We need the litter container of a driving trash robot: at least 110 L, 15 kg of litter, ordinary to look at, two a year. Commercial patterns may be altered.

Datum: the flat deck it stands on and its vertical axis. Stay within 350 mm of the axis; the rim belongs 620 to 810 mm up. The deck is flat to radius 222, but for five openings 64 mm across, centred at radius 193, and four slots at radius 126 to 138, one under each of the lugs named below. Screws and nuts stand on it at radius 130 to 139, 149 to 169 and 184 to 214, the highest 11 mm up. A ring, radius 126 and 50 high, rises from it; electronics inside need 65 mm of height and must stay dry. Four lugs on the ring reach radius 136, between heights 31.3 and 35.6, from −20° to a stop at +18° about 0°, 90°, 180° and 270°. The container drops on 45° away and twists home over 1.5 mm ratchet teeth at radius 131 to 148.

A 6 mm pin rises 5.5 mm at radius 175, bearing 148°, and must hold 30 N m in any of four positions. Two people lift everything by this piece, with 10 kg of chassis below.

The container must be light, tough and closed underneath, and must lock to the ring. HDPE suits that. Two a year pay for no mould, so I rely on trade tooling and cut the robot's features afterwards.

The body widens from 465 to 504 mm, which frees it from the mould; walls are 4.1 mm. With the collar it holds about 123 L, and the rim stands at 700 mm. A recess 66 mm high, rising to 78 mm at its centre, covers ring and electronics without an opening. The floor round it lies 12 mm up, 1 mm above the deck's highest screws.

Solid locking lugs would be undercut. Each is therefore five upright ribs, with an 8 mm groove routed through them from 30 mm up. Lifted, the 20 ribs share about 100 N. Their sloping feet centre the container on the ring.

An inner foot ring at radius 175 has four 7 × 7 mm notches for the pin, which takes 30 / 0.175 = 171 N. Two hollow grips, 622 mm over both, stand 5.5 mm outside the rim, so the mould halves can shut behind them.

CAD program (FreeCAD, mm):

```python
"""Barrel. The dolly is the piece whose deck it stands on and whose ring it locks to."""

import math
import FreeCAD as App
import Part
from FreeCAD import Vector

MOULD_DRAFT = 0.6  # degrees
SHUT_OFF = 3  # degrees, where the mould's core shuts on its cavity behind the grips
BARREL_H = 700
BARREL_WALL = 4.1  # base, body and collar, through which the melt runs from the gate to the rim
EDGE_WALL = 3.6  # lip, grips and foot ring
FLOOR_Z = 12
FOOT_R, BEAD_R, BEAD_Z = 219.5, 223, 6
BODY_R = (232.4, 252)  # at the floor, under the collar
BODY_CORNER = 18
COLLAR_Z = 546
COLLAR_R = (263.5, 267.5)  # at its step, at the rim
RIM_R, LIP_Z = 283, 679
HANDLE_X, HANDLE_HALF = 311, 69
GRIP_Z = (556, 588)
GRIP_INNER_X = 288.5  # far enough outside the rim for the shut-off
GUSSET_TOP_X, GUSSET_WALL = 276, 2.6
STACK_LUG_W, STACK_LUG_R, STACK_LUG_Z = 20, 277, 650
RECESS_R, RECESS_H, RECESS_CROWN = 137.5, 66, 12  # takes the dolly's ring, and arches over the electronics
MOUTH_R, GATE_LAND_R = 138.5, 8  # the recess at the floor; the flat in its crown
STAND_R, STAND_T = 175, 3  # inner foot ring
LOCK_LUGS, LOCK_TURN = 4, 45
LOCK_Z = 30  # top of the barrel's lugs, where the groove begins; the dolly's lugs lie 1.3 higher
LOCK_RIBS = 5
LOCK_RIB_T = 3.2
LOCK_RIB_PITCH = 8.7
LOCK_GROOVE = 8  # takes the dolly's lugs; it would need lifters in the mould, and is routed through the ribs
LOCK_R = (126.8, 136)  # the lugs overlap between these radii
RATCHET_H = 1.5
PAWL_BITE = 0.5
CATCH_ANGLE, NOTCH_W, NOTCH_H = 148, 7, 7
BODY_SEAM = 14.2335  # degrees; runs inside a handle's gusset at both collar and lip, so that no face is split
X, Y, Z = Vector(1, 0, 0), Vector(0, 1, 0), Vector(0, 0, 1)


def lean(height, degrees=MOULD_DRAFT):
    """How far a drafted wall moves sideways over a height."""
    return height * math.tan(math.radians(degrees))


def profile(*corners, along=X):
    """A face through corners (u, v) or (u, v, fillet radius), with u along that axis and v along Z."""
    points = [along * c[0] + Z * c[1] for c in corners]
    ends, arcs = [], []
    for i, c in enumerate(corners):
        p = points[i]
        if len(c) > 2:
            before = (points[i - 1] - p).normalize()
            after = (points[(i + 1) % len(points)] - p).normalize()
            half = before.getAngle(after) / 2
            start = p + before * (c[2] / math.tan(half))
            end = p + after * (c[2] / math.tan(half))
            middle = p + (before + after).normalize() * (c[2] / math.sin(half) - c[2])
            ends.append((start, end))
            arcs.append(Part.Arc(start, middle, end).toShape())
        else:
            ends.append((p, p))
            arcs.append(None)
    edges = []
    for i, arc in enumerate(arcs):
        edges.append(Part.LineSegment(ends[i - 1][1], ends[i][0]).toShape())
        if arc:
            edges.append(arc)
    return Part.Face(Part.Wire(edges))


def extrude_both(face, way):
    """Extrudes a face by a vector, and as far the other way."""
    return face.translated(way * -1).extrude(way * 2)


def revolve(face):
    return face.revolve(Vector(), Z, 360)


def turned(shape, angle):
    return shape.rotated(Vector(), Z, angle)


def drafted_box(x0, x1, half, z0, z1, degrees):
    """A box of that plan at z0, which narrows toward z1 (widens, for a negative angle)."""
    shrink = lean(abs(z1 - z0), degrees)
    side = profile((x0, z0), (x1, z0), (x1 - shrink, z1), (x0 + shrink, z1))
    front = profile((-half, z0), (half, z0), (half - shrink, z1), (shrink - half, z1), along=Y)
    return extrude_both(side, Y * (2 * half + 10)).common(extrude_both(front, X * (abs(x0) + abs(x1) + 10)))


def gusset_x(z):
    """The sloping edge of a handle's gusset."""
    return HANDLE_X + (GUSSET_TOP_X - HANDLE_X) * (z - GRIP_Z[1]) / (LIP_Z - GRIP_Z[1])


def grip_hollows():
    """The channel in the grip and the room above it, both open upward."""
    half = HANDLE_HALF - lean(BARREL_H - COLLAR_Z) - GUSSET_WALL
    channel = drafted_box(GRIP_INNER_X + EDGE_WALL, HANDLE_X - EDGE_WALL - 0.6, half - 1, GRIP_Z[0] + EDGE_WALL, GRIP_Z[1] + 1, -MOULD_DRAFT)
    low, high, inner, outer = GRIP_Z[1], LIP_Z + 5, GRIP_INNER_X - 0.5, HANDLE_X + 5
    above = drafted_box(0, outer + 1, half, low, high, -MOULD_DRAFT)
    side = profile((inner, low), (outer, low), (outer, high), (inner - lean(high - low, SHUT_OFF), high))
    return channel, above.common(extrude_both(side, Y * HANDLE_HALF))


def barrel_handle():
    root, top = BODY_R[1] - 2, BARREL_H - 2
    side = profile((root, COLLAR_Z + 0.5), (COLLAR_R[0], COLLAR_Z + 0.5), (HANDLE_X - 0.5, GRIP_Z[0], 4), (HANDLE_X, GRIP_Z[1]),
                   (gusset_x(LIP_Z + 8), LIP_Z + 8), (gusset_x(LIP_Z + 8), top), (root, top))
    handle = extrude_both(side, Y * (HANDLE_HALF + 1))
    handle = handle.common(drafted_box(0, 2 * HANDLE_X, HANDLE_HALF, BARREL_H, COLLAR_Z, MOULD_DRAFT))
    hand_half = HANDLE_HALF - lean(BARREL_H - COLLAR_Z) - GUSSET_WALL
    handle = handle.cut(drafted_box(0, GRIP_INNER_X + 0.5, hand_half, COLLAR_Z, BARREL_H, MOULD_DRAFT))  # room for the hand
    handle = handle.cut(drafted_box(GRIP_INNER_X - 5, HANDLE_X + 5, hand_half, COLLAR_Z, GRIP_Z[0], MOULD_DRAFT))
    for hollow in grip_hollows():
        handle = handle.cut(hollow)
    return handle.removeSplitter()


def barrel_stack_lug():
    """A hollow lug with a rib beside it, under the rim; a nested barrel comes to rest on its handles before this lug can touch."""
    root, top, half = COLLAR_R[0] - 2, BARREL_H - 2, STACK_LUG_W / 2
    lug = drafted_box(root, STACK_LUG_R, half, STACK_LUG_Z, top, -MOULD_DRAFT)
    lug = lug.cut(drafted_box(root - 5, STACK_LUG_R - 2.4, half - 2.4, STACK_LUG_Z, top + 1, MOULD_DRAFT))
    rib = drafted_box(root, STACK_LUG_R, 1.2, STACK_LUG_Z, top, -MOULD_DRAFT)
    return lug.fuse(rib.translated(Vector(0, -half - 6, 0)))


def barrel_lock_rib():
    """Hangs from the recess's crown; its sloping foot centres the barrel on the dolly's ring."""
    nose, back, top = LOCK_R[0], MOUTH_R + 1, RECESS_H + 2
    rib = drafted_box(nose, back + 1, LOCK_RIB_T / 2, top, FLOOR_Z, MOULD_DRAFT)
    slope = profile((nose, FLOOR_Z), (back + 1, FLOOR_Z), (nose, FLOOR_Z + back + 1 - nose))
    return rib.cut(extrude_both(slope, Y * LOCK_RIB_T))


def barrel_moulding():
    w = BARREL_WALL
    handle, lug = barrel_handle(), barrel_stack_lug()
    fittings = turned(handle, 0).multiFuse([turned(handle, 180), turned(lug, 92), turned(lug, 272)])
    fittings = fittings.cut(revolve(profile(
        (0, COLLAR_Z - 1), (COLLAR_R[0] - w / 2, COLLAR_Z - 1), (COLLAR_R[1] - w / 2, BARREL_H), (0, BARREL_H))))

    # the recess and the body overlap in the floor, over the inner foot ring
    recess = revolve(profile(
        (0, RECESS_H + RECESS_CROWN), (GATE_LAND_R, RECESS_H + RECESS_CROWN), (RECESS_R, RECESS_H, 2), (MOUTH_R, FLOOR_Z),
        (STAND_R + 1, FLOOR_Z), (STAND_R + 1, FLOOR_Z + w),
        (MOUTH_R + w, FLOOR_Z + w, 1.5), (RECESS_R + w, RECESS_H + w, 5), (GATE_LAND_R, RECESS_H + RECESS_CROWN + w), (0, RECESS_H + RECESS_CROWN + w)))
    body = revolve(profile(
        (STAND_R - 1, FLOOR_Z),
        (BODY_R[0], FLOOR_Z, BODY_CORNER), (BODY_R[1], COLLAR_Z - 1, 1), (COLLAR_R[0], COLLAR_Z, 2), (COLLAR_R[1], BARREL_H - w),
        (RIM_R - EDGE_WALL - 0.4, BARREL_H - w), (RIM_R - EDGE_WALL + 0.2, LIP_Z), (RIM_R, LIP_Z), (RIM_R - 0.4, BARREL_H, 3), (COLLAR_R[1] - w, BARREL_H, 3),
        (COLLAR_R[0] - w, COLLAR_Z + w, 1), (BODY_R[1] - w, COLLAR_Z + w - 1, 3), (BODY_R[0] - w, FLOOR_Z + w, BODY_CORNER - w),
        (STAND_R - 1, FLOOR_Z + w)))
    body = turned(body, BODY_SEAM)

    foot_top = FLOOR_Z + w - 0.4
    foot = revolve(profile((FOOT_R - EDGE_WALL + 0.2, foot_top), (FOOT_R - EDGE_WALL + 0.4, 0), (FOOT_R, 0), (FOOT_R + 0.1, BEAD_Z), (BEAD_R - 0.2, BEAD_Z, 2.5), (BEAD_R, foot_top)))
    root, tip = STAND_T / 2, STAND_T / 2 - lean(FLOOR_Z)
    stand = revolve(profile((STAND_R - tip, 0), (STAND_R + tip, 0), (STAND_R + root, FLOOR_Z + 1), (STAND_R - root, FLOOR_Z + 1)))

    rib = barrel_lock_rib()
    ribs = [turned(rib, k * 360 / LOCK_LUGS + (n - (LOCK_RIBS - 1) / 2) * LOCK_RIB_PITCH) for k in range(LOCK_LUGS) for n in range(LOCK_RIBS)]
    fin = profile((-6, FLOOR_Z + 1), (-1.5, RATCHET_H + 0.6), (0, RATCHET_H - PAWL_BITE), (1.5, RATCHET_H + 0.6), (6, FLOOR_Z + 1), along=Y)
    pawl = extrude_both(fin, X * 1.2).translated(X * (MOUTH_R + w / 2))
    pawls = [turned(pawl, LOCK_TURN + k * 360 / LOCK_LUGS) for k in range(LOCK_LUGS)]  # pawls, which click over the teeth
    return body.multiFuse([recess, foot, stand] + fittings.Solids + ribs + pawls)


def notch_angles():
    """One notch for each way that the barrel can be set on the dolly."""
    return [CATCH_ANGLE + k * 360 / LOCK_LUGS for k in range(LOCK_LUGS)]


barrel = barrel_moulding()
groove = Part.makeCylinder(RECESS_R, LOCK_GROOVE, Vector(0, 0, LOCK_Z))
barrel = barrel.cut(turned(groove, LOCK_TURN))  # its seam lies clear of the ribs
notch = Part.makeBox(2 * STAND_T, NOTCH_W, NOTCH_H, Vector(STAND_R - STAND_T, -NOTCH_W / 2, 0))
for a in notch_angles():
    barrel = barrel.cut(turned(notch, a))

result = barrel.removeSplitter()
Part.show(result)
```
